A robotic mower finds its place by satellite, on the L1 and L2 bands, with a patch antenna that needs a conducting surface beneath it. The antenna is 60 mm across, weighs 70 g and sticks on by its own adhesive. This surface stands on four plastic bosses for 2.9 mm tapping screws, at the corners of an 86 mm square centred on the antenna, in a dry space of about 150 × 115 mm. It sees only the shaking of a slow machine on rough grass. One goes into each of 20,000 mowers a year.

The antenna wants a flat conductor wider than itself. At L1 the wavelength is 190 mm, so a 100 mm square is a little over half a wave, and it fits the space with room for cables on every side.

Galvanised steel conducts well enough and doesn't rust indoors. At 0.76 mm the plate weighs about 60 g and stays flat under a 70 g antenna, held near its four corners. It needs no bends or ribs, which would only disturb the bonding face.

Four 3.3 mm holes match the 86 mm square and leave 7 mm from their centres to the edge. The corners have a 5 mm radius, so they have no points to catch a cable or a hand. The radius doesn't blunt the sheared edge, whose burr can cut both, so the plate is deburred all round before it is fitted. A compound die cuts outline and holes in one stroke, which keeps them true to each other and the plate flat.

CAD program (CadQuery, mm):

```python
"""Ground plate."""

import cadquery as cq

SMALL_CLEAR_D = 3.3
ANTENNA_PLATE = 100
ANTENNA_SCREWS = 86
PLATE_T = 0.76

width = ANTENNA_PLATE
length = ANTENNA_PLATE
r = 5
thickness = PLATE_T
d = SMALL_CLEAR_D

result = (
    cq.Workplane("XY")
    .box(width, length, thickness, centered=(True, True, False))
    .edges("|Z")
    .fillet(r)
    .faces(">Z")
    .workplane(origin=(0, 0, thickness))
    .rarray(ANTENNA_SCREWS, ANTENNA_SCREWS, 2, 2)
    .hole(d)
)
```
